Design the removable rear end of a reconnaissance drone's pod, which must come off to reach the fuel tank ahead of it and which carries the radio fittings. The pod's open end is 199 mm wide and 236 mm high with a 1.7 mm skin; measured aft from that end and up from its lowest point, a 68 mm satellite-positioning antenna on an M6 stud stands at 138 and 234 mm, a rod antenna on an M6 stud points aft at 363 and 142 mm, and a 132 x 82 mm lid with screws at 116 x 66 mm lies level at 276 and 267 mm, with a modem of 88 x 44 x 22 mm hung below it. Six 3.4 mm screw holes go through the pod's skin 8 mm ahead of its open end: two on each side, at 80 and 134 mm up, and two at the top, 28 mm either side of the middle. The fittings weigh 225 g together, or about 8 N at 3.8 g, in rain and airflow.

The loads are a few newtons, while the shape has a tapering body, a square hump and several seats in one shell. I sinter it in PA12 with a 1.6 mm wall; at ten a year a forming tool would still leave the hump and bosses to be glued on.

A lip slides 16 mm into the pod and centres the cone. Six bosses on it take M3 inserts, so the cone comes off with screws from outside. The positioning antenna gets a 40 mm pad 7 mm thick, because the top is curved there and the antenna needs a flat seat. The rear wall is 2 mm.

The hump is 162 mm long and 110 mm wide. Its 100 x 58 mm opening passes the modem as it hangs from the lid, which lies on top and screws into four corner bosses. A 32 x 14 mm slot in each side ventilates it.

The part in build123d (millimetres):

```python
"""Tail cone. The pod's end, with the hump for the satellite modem and seats for two antennas.
x points forward and z up; the pod's open end lies at x = -362, and its lowest point there at z = 226.3."""

import math
from build123d import *

POD_SKIN = 1.7
SHELL = 1.6
CLEAR = {3: 3.4, 4: 4.5, 5: 5.5, 6: 6.6, 8: 9}
LIP, LIP_BOSS = 16, (10, 1.2, 9)  # spigot between two shells; its insert bosses: diameter, from and to below the skin
POD_SEAM = 330
POD = [(-725, 59, 322, 385, 440, 0.68), (-620, 76, 280, 360, 451, 0.68), (-480, 92, 244, 336, 458, 0.68), (-400, 98, 230, POD_SEAM, 461, 0.68),
       (-150, 105, 213, POD_SEAM, 465, 0.68), (100, 105, 210, POD_SEAM, 465, 0.68), (400, 103, 209, POD_SEAM, 448, 0.68),
       (600, 99, 208, POD_SEAM, 434, 0.66), (750, 94, 211, POD_SEAM, 420, 0.64), (815, 91, 213, 320, 410, 0.61), (858, 86, 217, 307, 397, 0.57)]
TAIL_END = -725
TUB_FROM = -362
SADDLE_SPLIT = 15
TAIL_SCREWS = [(TUB_FROM + LIP / 2, side, up, 0.12) for side in (-1, 1) for up in (-1, 1)]
SADDLE_SCREWS = [(x, side, 1, 0.85) for x in (TUB_FROM + LIP / 2, SADDLE_SPLIT - LIP / 2) for side in (-1, 1)]
TAIL_INSERTS = TAIL_SCREWS + SADDLE_SCREWS[:2]
HUMP_XS, HUMP_HALF, HUMP_FOOT, HUMP_TOP, HUMP_VENT = (-719, -557), 55, 385, 493, (-620, 452)
HUMP_X, LID, LID_SCREWS = sum(HUMP_XS) / 2, (132, 82, 2), (116, 66)
PUCK_AT = (-500, 0, 460)
STUB_Z = 368
BASE, TOP = (Align.CENTER, Align.CENTER, Align.MIN), (Align.CENTER, Align.CENTER, Align.MAX)
SIDES = (-1, 1)


def rod(diameter, start, end):
    way = Vector(end) - Vector(start)
    return Solid.make_cylinder(diameter / 2, way.length, Plane(start, z_dir=way))


def corners(width, height):
    return [(u * width / 2, v * height / 2) for u in SIDES for v in SIDES]


def closed(*edges):
    """A wire through the edges in turn, with straight lines across the gaps."""
    gaps = [(a @ 1, b @ 0) for a, b in zip(edges, edges[1:] + edges[:1])]
    return Wire([e for edge, (a, b) in zip(edges, gaps) for e in [edge] + ([Edge.make_line(a, b)] if (a - b).length > 1e-4 else [])])


def between(rows, x):
    """The row at x, on smooth curves that pass through the given rows and never overshoot them."""
    k = min(max(sum(row[0] <= x for row in rows) - 1, 0), len(rows) - 2)
    rates = [[(v - u) / (b[0] - a[0]) for u, v in zip(a, b)] for a, b in zip(rows, rows[1:])]
    slopes = [rates[0], *([2 * p * q / (p + q) if p * q > 0 else 0 for p, q in zip(a, b)] for a, b in zip(rates, rates[1:])), rates[-1]]
    step = rows[k + 1][0] - rows[k][0]
    t = (x - rows[k][0]) / step
    return [(1 + 2 * t) * (1 - t) ** 2 * a + t * (1 - t) ** 2 * step * p + t * t * (3 - 2 * t) * b + t * t * (t - 1) * step * q
            for a, b, p, q in zip(rows[k], rows[k + 1], slopes[k], slopes[k + 1])]


def bezier(poles, t):
    while len(poles) > 1:
        poles = [a + (b - a) * t for a, b in zip(poles, poles[1:])]
    return poles[0]


def quadrant(rows, x, side, up, inset=0):
    """Poles of a quarter of a body's section, from its widest line (with 2 degrees of draft) to its crown (up = 1) or belly (-1)."""
    row, ahead = between(rows, x), between(rows, x + 0.5)
    half, low, mid, high = (row[i] + way * inset * math.hypot(1, 2 * (ahead[i] - row[i])) for i, way in ((1, -1), (2, 1), (3, 0), (4, -1)))
    rise, full = (high if up > 0 else low) - mid, row[5] + inset * (row[5] - 0.55) / half
    return [Vector(x, side * half, mid), Vector(x, side * (half - 0.035 * abs(rise) * full), mid + rise * full), Vector(x, side * half * full, mid + rise), Vector(x, 0, mid + rise)]


def ring(rows, x, inset=0, half=0):
    """A body's section at x; half = 1 or -1 gives only what lies above or below its widest line."""
    return closed(*(Edge.make_bezier(*quadrant(rows, x, side * up, up, inset)[::side]) for up in ((half,) if half else (1, -1)) for side in (1, -1)))


def stations(start, end):
    count = min(max(round(abs(end - start) / 14), 2), 24)
    return [start + (end - start) * k / count for k in range(count + 1)]


def hull(rows, start, end, inset=0, half=0):
    """The pod's smooth body between two stations."""
    return Solid.make_loft([ring(rows, x, inset, half) for x in stations(start, end)])


def spigot(rows, x, way, wall):
    """The lip by which a shell that ends at x slides into its neighbour, whose wall is given."""
    prism = lambda inset, back, ahead: Solid.extrude(Face(ring(rows, x, inset)).translate((-way * back, 0, 0)), (way * (back + ahead), 0, 0))
    outside = hull(rows, *sorted((x, x - way * 4)), inset=0.7) + prism(wall + 0.15, 2, LIP)
    return outside - prism(wall + 0.15 + SHELL, 5, LIP + 1)


def on_hull(rows, x, side, up, t, depth=0):
    """A place on a body's skin, t of the way round a quadrant, with z pointing out."""
    point = lambda x, t: bezier(quadrant(rows, x, side, up), t)
    along = point(x + 0.5, t) - point(x - 0.5, t)
    out = (point(x, t + 0.001) - point(x, t - 0.001)).cross(along).normalized() * side * up
    return Plane(point(x, t) - out * depth, along, out).location


def through_hull(rows, spots, diameter, start=-2, end=4):
    """Pins square to a body's skin, from one depth below it to another."""
    return [on_hull(rows, *spot) * rod(diameter, (0, 0, -start), (0, 0, -end)) for spot in spots]


def lip_bosses(rows, spots, wall):
    return through_hull(rows, spots, LIP_BOSS[0], wall + LIP_BOSS[1], wall + LIP_BOSS[2])


def hump(inset=0):
    with BuildPart() as part:
        with Locations((HUMP_X, 0, HUMP_FOOT + inset)):
            Box(HUMP_XS[1] - HUMP_XS[0] - 2 * inset, 2 * (HUMP_HALF - inset), HUMP_TOP - HUMP_FOOT - 2 * inset, align=BASE)
        fillet(part.edges().filter_by(Axis.Z), 24 - inset)
        fillet(part.edges().group_by(Axis.Z)[-1], 12 - inset)
    return part.part


x, _, z = PUCK_AT
with BuildPart() as part:
    add(hull(POD, TAIL_END, TUB_FROM))
    add(hump())
    add(hull(POD, TAIL_END + 2, TUB_FROM, SHELL), mode=Mode.SUBTRACT)
    add(hump(SHELL), mode=Mode.SUBTRACT)
    add(spigot(POD, TUB_FROM, 1, POD_SKIN))
    add(lip_bosses(POD, TAIL_INSERTS, POD_SKIN))
    add(through_hull(POD, TAIL_INSERTS, 4, end=14), mode=Mode.SUBTRACT)
    add(rod(40, (x, 0, z - 7), (x, 0, z)))
    add([rod(CLEAR[6], (x, 0, z - 8), (x, 0, z)), rod(CLEAR[6], (TAIL_END, 0, STUB_Z), (TAIL_END + 3, 0, STUB_Z))], mode=Mode.SUBTRACT)
    with Locations((HUMP_X, 0, HUMP_TOP - 1)):
        with Locations(*corners(*LID_SCREWS)):
            Cylinder(5, 8, align=TOP)
            Cylinder(2, 20, mode=Mode.SUBTRACT)
    with BuildSketch(Plane.XY.offset(HUMP_TOP)):
        with Locations((HUMP_X, 0)):
            RectangleRounded(LID[0] - 32, LID[1] - 24, 6)
    extrude(amount=-4, mode=Mode.SUBTRACT)
    with BuildSketch(Plane.XZ):
        with Locations(HUMP_VENT):
            SlotOverall(32, 14, rotation=90)
    extrude(amount=HUMP_HALF + 1, both=True, mode=Mode.SUBTRACT)

result = part.part
```
